A rolled hood covers the valves and a 750 W servo on a robot's travelling saddle. Its arch ends 131 mm above the saddle's top, and this part closes the side below. It joins the arch along that edge, the front wall at y = -95 and the back wall at y = 240, measured from the beam's middle. The saddle's edge runs 6.5 mm inside this wall as far as y = 105. Beyond it a cable chain passes out beneath the hood, from y = 135 to 205, with its top 40 mm above the saddle's. The hood lifts straight up and must not rub on the saddle or the chain. Warm air has to get out, through openings too small for fingers. There is no load but handling. 400 are needed a year.

With no load to carry, 1.5 mm DC01 sheet is enough. The side is flat, so the part is only laser-cut, then welded to the arch and the end walls and coated with them.

Its lower edge follows what lies below. Beside the saddle it ends 3 mm above the saddle's top. From y = 105 it climbs to 48 mm at y = 129, before the chain begins, and rises gently to 54 mm at the back, which leaves 8 to 12 mm above the chain. Both corners of the step have 10 mm radii.

Thirty slots, each 15 x 6 mm, let the heat out through some 2,500 mm². They are 6 mm wide to keep fingers out, and lie in three staggered rows from 91 to 113 mm up, above the step, so the rows run unbroken along the whole side. The laser cuts them in the same pass as the outline.

The model, in FreeCAD:

```python
"""Right skirt."""

import math
import FreeCAD as App
import Part
from FreeCAD import Vector


def row(first, step, count):
    return [first + k * step for k in range(count)]


SHEET = 1.5
SADDLE_STEP = (97, 105)
HOOD_FRONT = -95
HOOD_BACK = 240
HOOD_HEM = 3
HOOD_SEAM = 131
HOOD_STEP_Z = 50


def outline(*corners):
    """A face in the YZ plane through corners (y, z), rounded where a third number gives a radius."""
    points = [Vector(0, corner[0], corner[1]) for corner in corners]
    bends = []
    for k, corner in enumerate(corners):
        point = points[k]
        if len(corner) == 3:
            radius = corner[2]
            before = (points[k - 1] - point).normalize()
            after = (points[(k + 1) % len(points)] - point).normalize()
            half = before.getAngle(after) / 2
            setback = radius / math.tan(half)
            middle = point + (before + after).normalize() * (radius / math.sin(half) - radius)
            bends.append((point + before * setback, middle, point + after * setback))
        else:
            bends.append((point,))
    edges = []
    for k, bend in enumerate(bends):
        edges.append(Part.makeLine(bends[k - 1][-1], bend[0]))
        if len(bend) == 3:
            edges.append(Part.Arc(*bend).toShape())
    return Part.Face(Part.Wire(edges))


def vents(sheet, t, spots, length, width, angle=0):
    """Cuts a field of slots through a sheet."""
    y = (length - width) / 2
    z = width / 2
    slot = Part.Face(Part.Wire([
        Part.Arc(Vector(0, y, -z), Vector(0, length / 2, 0), Vector(0, y, z)).toShape(),
        Part.makeLine(Vector(0, y, z), Vector(0, -y, z)),
        Part.Arc(Vector(0, -y, z), Vector(0, -length / 2, 0), Vector(0, -y, -z)).toShape(),
        Part.makeLine(Vector(0, -y, -z), Vector(0, y, -z)),
    ])).extrude(Vector(t, 0, 0))
    slot.rotate(Vector(0, 0, 0), Vector(1, 0, 0), angle)
    return sheet.cut([slot.translated(Vector(0, *spot)) for spot in spots])


def hood_skirt(*hem):
    skirt = outline((HOOD_FRONT, HOOD_HEM), *hem, (HOOD_BACK, HOOD_SEAM), (HOOD_FRONT, HOOD_SEAM)).extrude(Vector(SHEET, 0, 0))
    spots = [(y + 15 * (k % 2), z) for k, z in enumerate(row(91, 11, 3)) for y in row(HOOD_FRONT + 25, 30, 10)]
    return vents(skirt, SHEET, spots, 15, 6, 20)


result = hood_skirt((SADDLE_STEP[1], HOOD_HEM, 10), (SADDLE_STEP[1] + 24, HOOD_STEP_Z - 2, 10), (HOOD_BACK, HOOD_STEP_Z + 4))
Part.show(result)
```
